The connector box at the rear of a robot's base needs a removable lid over its sides and top. Measure from the saddle's rear face, from the box's centreline, and up from the base plate. The saddle is 124 mm wide and 150 high. A panel with the sockets closes the rear; its outer face is 97.2 mm back, and it is 121 mm wide and 144.5 high, with its upper corners rounded to 10 mm. Four square posts run back from the saddle, two on each side, at heights 51 and 87. Their outer faces lie 60.8 mm from the centreline, and each has an M3 thread 25 mm back. An M4 earth stud must be fixed under the roof, 40 mm back on the centreline. The lid sees knocks and dragged plugs, and comes off for cable changes. 200 a year.

Sides and roof in one piece make a simple U, so it is cut by laser from 1.2 mm steel and bent twice, with no die of its own. Steel takes knocks at this thickness, and the earth stud can be clinched into it.

The posts' faces fix the width: 60.8 mm plus the sheet is 62, which makes the hood 124 mm wide and flush with the saddle. Both bends have a 10 mm inside radius, to follow the panel's corners; they are rolled over a mandrel. It is 146 mm high, which leaves 0.3 mm over the panel, and 99 mm long, so its edge stands 1.8 mm behind the panel's face.

Four 3.4 mm holes in the sides meet the posts' threads, so four screws free the hood. The roof has only the stud's 4 mm hole, which the stud fills: through an open one, water or a dropped screw could reach the backs of the motor sockets, which carry 220 V. Powder coating protects the steel.

The part in CadQuery (millimetres):

```python
"""Box hood."""

import cadquery as cq

CLEAR = {2.5: 2.9, 3: 3.4, 4: 4.5, 5: 5.5, 6: 6.6}
SADDLE_W = 124
BOX_L, BOX_H, BOX_T, BOX_R = 99, 146, 1.2, 10
POST_Z = (51, 87)
POST_SCREW_X = 25
HOOD_EARTH, STUD_D = (40, 0), 4                                                                 # a flush stud in the hood's roof


def arch(width, height, radius):
    """A block as long as the hood, with its two upper long edges rounded."""
    return (
        cq.Workplane("XY")
        .box(BOX_L, width, height, centered=(False, True, False))
        .edges("|X and >Z")
        .fillet(radius)
    )


half = SADDLE_W / 2
inner, top = half - BOX_T, BOX_H - BOX_T

post_holes = (
    cq.Workplane("XZ")
    .pushPoints([(POST_SCREW_X, z) for z in POST_Z])
    .circle(CLEAR[3] / 2)
    .extrude(half + 1, both=True)
)
stud_hole = (
    cq.Workplane("XY", origin=(*HOOD_EARTH, top - 1))
    .circle(STUD_D / 2)
    .extrude(BOX_T + 2)
)

result = (
    arch(SADDLE_W, BOX_H, BOX_R + BOX_T)
    .cut(arch(2 * inner, top, BOX_R))
    .cut(post_holes)
    .cut(stud_hole)
)
```
